This is the sliding, hollow middle of a vacuum nozzle: it carries the pickup tip and can move up 3.8 mm on landing. Measure from the flange's underside, up positive.

The changer traps the flange, Ø14 × 1.1, and pulls down with 15 N. Above it a spring, Ø5.3 inside, pushes down with up to 3 N. The guide bore, Ø4.6, runs from 8.1 to 24 at rest, with a shoulder at 25.1. Play must be 0.008 to 0.018 mm, as it seals the air. A hard pin, Ø2.012, crosses the axis at 9.4 and must stay fast in you; its middle is hollowed to Ø1.2 at 1 mm radius. Leave 2 mm² for air past it.

Below, a plastic tip with a Ø6 socket, 5 deep, seats on the flange. Its rim, at −9.5, may shake 0.06 mm each way. Stay under 4 g. A camera sees the underside. Flux and alcohol are about. We need 2,000 yearly.

Pin hole, stem and spigot all carry close fits, so I want no heat treatment after cutting. Stainless 17-4PH, bought aged, is turned from bar in one piece, reamed, ground on the stem and blackened for the camera.

The stem is 4.587 mm and ends at 20.9, which leaves 0.4 mm to the shoulder at full stroke. Above the pin it guides over 9.4 mm, so the rim shakes 0.018 × 25.4 / 9.4, or about 0.05 mm, at the loosest fit.

A pressed pin swells the wall, so the stem drops to 4.5 mm for 3.2 mm around the hole. The root is as thin, to let the grinding wheel run out.

The 3.2 mm airway leaves 3.0 mm² beside the pin and brings the mass to about 3.2 g.

The spigot is 6.04 mm, a light press in the tip's socket. Its top 1.3 mm is undercut to 5.8 mm for epoxy, which holds and seals the tip.

CAD program (CadQuery, mm):

```python
"""Plunger."""

import cadquery as cq

EDGE = 0.1  # edge break
LEAD_IN = 0.3  # chamfer where a fit starts
ROOT_R = 0.2  # turned inside corners
GUIDE_D = 4.6
SLOT_FROM = 2.3
FLANGE_D, FLANGE_H = 14, 1.1  # sits in the machine's nozzle changer
SCORE_DEPTH = 0.06  # fine line round the flange's rim
STEM_PLAY = 0.013  # the fit is the vacuum seal
STEM_D = GUIDE_D - STEM_PLAY
STEM_TOP = 20.9  # the stem guides and seals above the pin; once pushed in, it guides below it too
SHAFT_D, BAND_L, RAMP_L = 4.5, 3.2, 0.2  # relieved band where the pressed pin swells the stem
FOOT_TO = FLANGE_H + 0.6  # the root is as thin: run-out for the wheel
AIRWAY_D = 3.2
SPIGOT_L = 4.8
UNDERCUT_D, UNDERCUT_W = 5.8, 1.3  # room for the tip's epoxy
SOCKET_D, TIP_GRIP = 6, 0.04  # a light press fit centres the tip, epoxy holds and seals it
SPIGOT_D = SOCKET_D + TIP_GRIP
PIN_HOLE_D, PIN_GRIP = 2, 0.012  # a dowel's light press fit, 0.004 to 0.014 at its limits
PIN_D = PIN_HOLE_D + PIN_GRIP
GAP = 5  # at rest, from the flange's top to the lower end of the part that holds the guide bore
PIN_HOLE_Z = FLANGE_H + GAP + SLOT_FROM + PIN_D / 2
BAND_FROM, BAND_TO = PIN_HOLE_Z - BAND_L / 2, PIN_HOLE_Z + BAND_L / 2


def half_section(*corners):
    """The outline to be revolved, from (diameter, height) corners."""
    return cq.Workplane("XZ").polyline([(d / 2, z) for d, z in corners]).close()


def rings(*corners):
    """A filter for the circular edges at (diameter, height) corners."""
    return lambda edge: edge.geomType() == "CIRCLE" and any(
        abs(edge.radius() - d / 2) + abs(edge.Center().z - z) < 1e-4 for d, z in corners)


plunger = (
    half_section((AIRWAY_D, -SPIGOT_L), (SPIGOT_D, -SPIGOT_L), (SPIGOT_D, -UNDERCUT_W),
                 (UNDERCUT_D, -UNDERCUT_W), (UNDERCUT_D, 0), (FLANGE_D, 0), (FLANGE_D, FLANGE_H),
                 (SHAFT_D, FLANGE_H), (SHAFT_D, FOOT_TO), (STEM_D, FOOT_TO + RAMP_L),
                 (STEM_D, BAND_FROM - RAMP_L), (SHAFT_D, BAND_FROM), (SHAFT_D, BAND_TO),
                 (STEM_D, BAND_TO + RAMP_L), (STEM_D, STEM_TOP), (AIRWAY_D, STEM_TOP))
    .revolve(360, (0, 0, 0), (0, 1, 0))
    .edges().filter(rings((SPIGOT_D, -SPIGOT_L), (STEM_D, STEM_TOP))).chamfer(LEAD_IN)
    .edges().filter(rings((FLANGE_D, 0), (FLANGE_D, FLANGE_H))).chamfer(EDGE)
    .edges().filter(rings((SHAFT_D, FLANGE_H))).fillet(ROOT_R)
)

score = (
    cq.Workplane("XZ")
    .moveTo(FLANGE_D / 2 - SCORE_DEPTH + ROOT_R, FLANGE_H / 2)
    .circle(ROOT_R)
    .revolve(360, (0, 0, 0), (0, 1, 0))
)
pin_hole = (
    cq.Workplane("XZ")
    .moveTo(0, PIN_HOLE_Z)
    .circle(PIN_HOLE_D / 2)
    .extrude(STEM_D, both=True)
)

result = plunger.cut(score).cut(pin_hole)
```
